Three motor wires, each 1.1 mm across and lying side by side at 1.2 mm pitch, run along the flat underside of an aluminium strut on a small quadcopter. The strut is about 5.1 mm wide and has no holes. This part keeps the wires up against it over a straight run of some 22 mm, because a propeller sweeps about 10 mm below. It carries only the wires' weight and the propeller's wash, in dry use. Each aircraft has four such runs, which makes 600 a year.

With no holes in the strut, the cover has to be glued, so it needs two flat rims and a channel between them. The channel is 3.6 wide for three wires at their pitch and 1.3 deep, 0.2 more than a wire, so the rims meet the strut before the wires do.

Walls and floor are 0.7 thick. That makes the cover 5.0 wide, just inside the strut's edges, and 2.0 high, which leaves about 8 mm to the propeller. The rims give 2 x 22 x 0.7 = 31 mm² of glue, ample for wires that weigh less than a gram.

I print it in black PETG with the channel facing up, so nothing needs support, in 0.1 mm layers because the walls are so small. The two long lower edges have 0.4 mm chamfers.

The part in FreeCAD (millimetres):

```python
"""Wire cover. A channel that keeps a motor's three wires under their strut."""

import FreeCAD as App
import Part
from FreeCAD import Vector

WIRE_D, WIRE_PITCH = 1.1, 1.2  # 24 AWG thin-wall wire
COVER_L = 22
COVER_WALL = 0.7


def box_below(length, width, height):
    """A box centred on the origin in x and y, with its top at z = 0."""
    return Part.makeBox(length, width, height, Vector(-length / 2, -width / 2, -height))


height = WIRE_D + 0.2 + COVER_WALL
cover = box_below(COVER_L, 3 * WIRE_PITCH + 2 * COVER_WALL, height)
bottom_edges = [
    e for e in cover.Edges
    if e.BoundBox.ZMax < -height + 0.01 and e.BoundBox.YLength < 0.01
]
cover = cover.makeChamfer(0.4, bottom_edges)
cover = cover.cut(box_below(COVER_L, 3 * WIRE_PITCH, WIRE_D + 0.2))

result = cover
Part.show(result)
```
